Five push switches on a small board are worked through a drive's front window. One part must form all five keys. Heights are from the board's face; x starts at the first switch.
- The switches stand at 6.25 mm pitch, and their tops are 2.1 mm high.
- The window's underside is at 10.4 mm and its outside at 11.75 mm. Over each switch it has an opening of 5.1 × 4.6 mm, wider along the row.
- The digit block begins 3.7 mm above the row's centre line. A screw post ends 4.5 mm below it.
- Along the row there is room from x −4.1 to 28.4 at the window's underside, whose corners are rounded.
- A finger must feel each key, and pressing one mustn't work the next.
- No fastener is available; board and window close on it.
- 20,000 a year.

Silicone lets one piece be five keys: a base 1 mm thick flexes round each of them and brings it back. The base is 32 × 7 mm and lies against the window's underside, so the keys can't be pulled out.

Each key is 4.8 × 4.3 mm, with 0.15 mm of play in its opening, and stands 1.25 mm proud. Below it a tapered plunger, 3.8 mm at its root, ends 0.2 mm over the switch. Without that gap, tolerances could hold a switch down.

Four feet, one between each two keys, reach the board and keep the base up against the window. With feet between the first two keys and the last two only, the 18.75 mm of base between the feet would bend as one: pressing the second key would take the third down at least as far, through its 0.2 mm gap and onto its switch.

From the feet toward the digits, the base between the keys is thinned from below to 0.4 mm. A strip 2.4 mm wide at the feet stays 1 mm thick, since the end keys have a foot on one side only and need it to bring them back. In silicone of 50 Shore A, about 2.5 N/mm², two keys so joined pass on about 0.9 N for each millimetre that one goes below the other; a base 1 mm thick throughout would pass on 2.1 N. Take light switches, which need 1 N and 0.25 mm of travel. A pressed key goes down 0.2 mm to its switch, 0.25 mm with it, and 0.3 mm as the plunger is squashed: 0.75 mm. A hard press squashes it further, until the key is flush with the window, 1.25 mm down. That is 1.05 mm below a neighbour that just touches its own switch. The neighbour's plunger also gives 0.3 mm for each newton, so it gets 1.05 / (1 / 0.9 + 0.3) = 0.74 N, less than the 1 N that works it, even before the foot takes its share. With 1 mm throughout it would get 1.35 N.
 All plungers and feet taper toward the board, so the strip leaves a simple mould that parts under the keys.

The model, in CadQuery:

```python
"""Key strip. The board's face is at z = 158, and the first switch at x = 49, y = 130.8; z points to the window."""

import math
import cadquery as cq

DEPTH = 170
STEP_Z = 160
WALL = 2
WINDOW_WALL = 1.6
KEY, KEY_X, KEY_PITCH, KEY_Y, KEYS = (4.8, 4.3), 49, 6.25, 130.8, 5
KEYS_AT = [(KEY_X + k * KEY_PITCH, KEY_Y) for k in range(KEYS)]


def slope(length, degrees):
    return length * math.tan(math.radians(degrees))


def level(z):
    return cq.Workplane("XY", origin=(0, 0, z))


def pins(start, end, spots, d, draft):
    """Pins from start down to end; they narrow with the draft."""
    length = start - end
    one = cq.Solid.makeCone(d / 2, d / 2 - slope(length, draft), length, cq.Vector(0, 0, 0), cq.Vector(0, 0, -1))
    return level(start).pushPoints(spots).eachpoint(lambda loc: one.moved(loc), useLocalCoordinates=True)


under, board = DEPTH - WINDOW_WALL, STEP_Z - WALL
gap, gaps = KEY_PITCH - KEY[0], [KEY_X + (k + 0.5) * KEY_PITCH for k in range(KEYS - 1)]  # between the keys: width, and the middles' x

strip = (
    level(under - 1)
    .moveTo((45.4 + 77.4) / 2, (126.8 + 133.8) / 2)
    .rect(77.4 - 45.4, 133.8 - 126.8)
    .extrude(1)
    .edges("|Z")
    .fillet(1)
)

# leaves a thin web, so that a key doesn't work the next; the strip at the feet stays thick
webs = (
    level(under - 1)
    .pushPoints([(x, (129.2 + 134) / 2) for x in gaps])
    .rect(gap, 134 - 129.2)
    .extrude(0.6)
)
keys = (
    level(under)
    .pushPoints(KEYS_AT)
    .rect(*KEY)
    .extrude(DEPTH + 1 - under)
    .edges("|Z")
    .fillet(0.5)
)
plungers = pins(under - 1, board + 2.3, KEYS_AT, 3.8, 2)  # plungers, 0.2 over the switches
feet = pins(under - 1, board, [(x, 128) for x in gaps], 2.2, 1.5)  # feet on the board, one in each gap

result = strip.cut(webs).union(keys).union(plungers).union(feet)
```
